A potato lies in this trough while a pusher drives it forward into a blade grid.

- Two stands, inner faces 216 mm apart and each 16 mm thick, carry it. Their V seats, at 90 degrees with the corner down, lie 39.5 mm from the stroke axis. They run right through the stands and reach 51 mm up each side from the corner.
- Beyond the seats, the front stand's opening has its sides 38.5 mm from the axis. The rear stand is solid outside its seats.
- The grid closes the front stand's outer face. With the grid off, the trough must come out forward without tools.
- A 73 mm square pusher, on its corner, runs inside. The carriage's arms pass above, reaching down to 8.5 mm below the axis.
- Load: the potato's weight, its sideways push and some drag forward and back.
- Food contact, daily washing; 20,000 a year.

The load is light and the surface touches food, so this is a sheet part: 0.8 mm of 304, blanked, bent to a 90 degree V and polished. Inside, its faces are 38.7 mm from the axis, which leaves 2.2 mm beside the pusher.

Narrower tongues, 48 mm wide, lie in the stands' seats. Between the stands the flanks widen to 62 mm, and their top edges stay about 3 mm below the carriage's arms. The shoulders formed this way hold the trough lengthwise, with 0.8 mm of play.

The front shoulders overlap the stand's opening by only 1 mm a side. With the grid off, a 1.5 mm lift starts it forward; at the end, 10 mm lets the rear tabs through.

At the rear I want a firmer stop, so the shoulders are turned down as 6 mm tabs that stand flat against the stand. A 2 mm relief beside each tab keeps its bend from tearing into the tongue.

The model, in CadQuery:

```python
"""Trough. The flanks lie along x and y; z = 0 is the front end, and it runs toward -z."""

import math
import cadquery as cq

STAND_T, SPAN = 16, 216  # SPAN: between the stands
TROUGH_T, TROUGH_BEND_R, TROUGH_W, TROUGH_CORNER = 0.8, 2.4, 62, 1
TROUGH_L, TROUGH_BODY = SPAN + 2 * STAND_T - 0.8, SPAN - 0.8
SEAT = 39.5
TONGUE_W = 48
TAB_H, TAB_R, TAB_RELIEF = 6, 1.2, 2  # the rear shoulders are turned down and stand against the rear stand

bend, middle = TAB_R + TROUGH_T, (1, -1, 0)
root = bend - (TROUGH_L + TROUGH_BODY) / 2

# angle section
inside = (
    cq.Workplane("XY", origin=(TROUGH_T - SEAT, TROUGH_T - SEAT, 0))
    .rect(2 * SEAT, 2 * SEAT, centered=False)
    .extrude(-TROUGH_L)
    .edges("|Z")
    .fillet(TROUGH_BEND_R)
)
trough = (
    cq.Workplane("XY", origin=(-SEAT, -SEAT, 0))
    .rect(2 * SEAT, 2 * SEAT, centered=False)
    .extrude(-TROUGH_L)
    .edges("|Z")
    .fillet(TROUGH_BEND_R + TROUGH_T)
    .cut(inside)
)

# outline of a flank, local y toward the rear
plane = cq.Plane(origin=(-SEAT, -SEAT, -TROUGH_L / 2), xDir=(1, 0, 0), normal=(0, 1, 0))
shoulder = (
    cq.Workplane(plane)
    .moveTo(TONGUE_W, TROUGH_BODY / 2 - bend)
    .rect(TROUGH_W, TROUGH_L, centered=False)
    .extrude(2 * SEAT)
)
relief = (
    cq.Workplane(plane)
    .moveTo(TONGUE_W + TAB_RELIEF / 2, TROUGH_BODY / 2 - bend)
    .circle(TAB_RELIEF / 2)
    .extrude(2 * SEAT)
)
flank = (
    cq.Workplane(plane)
    .rect(2 * TONGUE_W, TROUGH_L)
    .extrude(2 * SEAT)
    .union(cq.Workplane(plane).rect(2 * TROUGH_W, TROUGH_BODY).extrude(2 * SEAT))
    .edges("|Y")
    .fillet(TROUGH_CORNER)
    .cut(shoulder)
    .cut(relief)
)
trough = trough.intersect(flank).intersect(flank.mirror(middle))

# turned-down rear shoulder
c = math.sqrt(0.5)
tab = (
    cq.Workplane("YZ", origin=(TROUGH_W - SEAT, 0, 0))
    .moveTo(-SEAT, root)
    .lineTo(-SEAT + TROUGH_T, root)
    .threePointArc(
        (-SEAT - TAB_R + bend * c, root - bend * c),
        (-SEAT - TAB_R, root - bend),
    )
    .lineTo(-SEAT - TAB_H, root - bend)
    .lineTo(-SEAT - TAB_H, root - TAB_R)
    .lineTo(-SEAT - TAB_R, root - TAB_R)
    .threePointArc(
        (-SEAT - TAB_R + TAB_R * c, root - TAB_R * c),
        (-SEAT, root),
    )
    .close()
    .extrude(TONGUE_W + TAB_RELIEF - TROUGH_W)
    .faces("<Y")
    .edges("|Z")
    .fillet(TROUGH_CORNER)
)

result = trough.union(tab).union(tab.mirror(middle))
```
